The welded shell of a cleanroom pass box needs a panel that closes its bottom and, turned over, its top as well: 600 a year for 300 boxes. Measured from the panel's centre, the side walls' inner faces lie at ±343.8 mm and the front and rear skins' at ±293.8, with inside bend radii of 1.2, and four door jambs, 1.2 thick with their bay faces at ±249, cross its plane from those skins inward to ±260. At the bottom, the panel rests in the opening of a cleanroom wall, and two bearers 446 long stand on it, with their webs 90 either side of the middle, and bring down the goods' 250 N, at worst all through one of them; the air inside is under slight suction, so the seams must be tight, and the outside is wiped with 70% alcohol or dilute peroxide.

The sheet has to fill the shell's plan and still let four jambs through. It is laser-cut from 1.2 mm stainless 304, which bears the wiping and welds to the shell, and folded twice.

At 687.3 x 587.3 mm it lies inside the skins, so its edge can be welded tight all round. The skins stand 687.6 and 587.6 apart, which leaves a fitting gap of 0.15 at each edge. A sheet of just that size wouldn't go in if it were cut, or the shell folded, even a tenth off; the gaps take up 0.3 each way. Each jamb gets a slot open to the edge and 1.5 wide, which leaves 0.15 on either side. The slot's outer corner is rounded by 1.2, because it sits in the bend between post and jamb.

Flanges 20 high run along both side walls and stiffen those edges. They stop 1.5 short of the front and rear edges, and the corners are notched, to stay clear of the walls' bends.

Even with all the goods over one bearer, the sheet gets only 250 N / 446 mm = 0.56 N/mm, and hands it straight down to the wall opening. That opening must bear it under both bearers: spanning free from front to rear, a strip of the sheet would see 0.56 x 204 x 384 / 588 = 75 N·mm per mm of width, or 75 / (1.2² / 6) = about 310 N/mm², above the 210 or so at which 304 yields. The outline is symmetrical about both centrelines, so one blank serves bottom and top.

CAD program (FreeCAD, mm):

```python
"""Base, drawn the way up in which it closes the top: outer face on z = 0, flanges down. At the bottom it lies turned over."""

import FreeCAD as App
import Part
from FreeCAD import Vector

WIDTH = 690
DEPTH = 590
SKIN = 1.2
SEAM = 0.15  # fitting gap at a welded edge
RELIEF = 0.3  # a bend stops this short of the next one at a corner
POST_W = 96
BAY_W = WIDTH - 2 * POST_W
REBATE = 35  # from the face back to the door's seat
LID_FLANGE = 20  # of roof and base


def rounded_block(width, length, bottom, top, radius):
    """A block centred on the z axis, its top edges along y rounded."""
    block = Part.makeBox(width, length, top - bottom, Vector(-width / 2, -length / 2, bottom))
    edges = [e for e in block.Edges
             if e.CenterOfMass.z > top - 0.01 and abs(e.CenterOfMass.x) > width / 2 - 0.01]
    return block.makeFillet(radius, edges)


def channel(t, width, legs, length):
    """A U channel along y with its back on z = 0 and its legs down."""
    outside = rounded_block(width, length, -legs, 0, 2 * t)
    inside = rounded_block(width - 2 * t, length, -legs, -t, t)
    return outside.cut(inside)


# Roof and base, let into the shell and slotted for the jambs
width, depth = WIDTH - 2 * (SKIN + SEAM), DEPTH - 2 * (SKIN + SEAM)
part = channel(SKIN, width, LID_FLANGE, depth - 2 * (SKIN + RELIEF))
back_w = width - 2 * (2 * SKIN + RELIEF)
back = Part.makeBox(back_w, depth, SKIN, Vector(-back_w / 2, -depth / 2, -SKIN))
part = part.fuse(back).removeSplitter()

slot_w, slot_d = SKIN + 2 * SEAM, REBATE + 2 * SEAM
slots = []
for x in (-(BAY_W + SKIN) / 2, (BAY_W + SKIN) / 2):
    for y in (-(DEPTH - REBATE) / 2, (DEPTH - REBATE) / 2):
        slots.append(Part.makeBox(slot_w, slot_d, SKIN, Vector(x - slot_w / 2, y - slot_d / 2, -SKIN)))
part = part.cut(slots).removeSplitter()

beside_jambs = [e for e in part.Edges
                if e.BoundBox.XLength < 0.01 and e.BoundBox.YLength < 0.01
                and abs(abs(e.CenterOfMass.x) - BAY_W / 2 - SKIN - SEAM) < 0.01
                and abs(e.CenterOfMass.y) > depth / 2 - 0.01]
result = part.makeFillet(SKIN, beside_jambs)
Part.show(result)
```
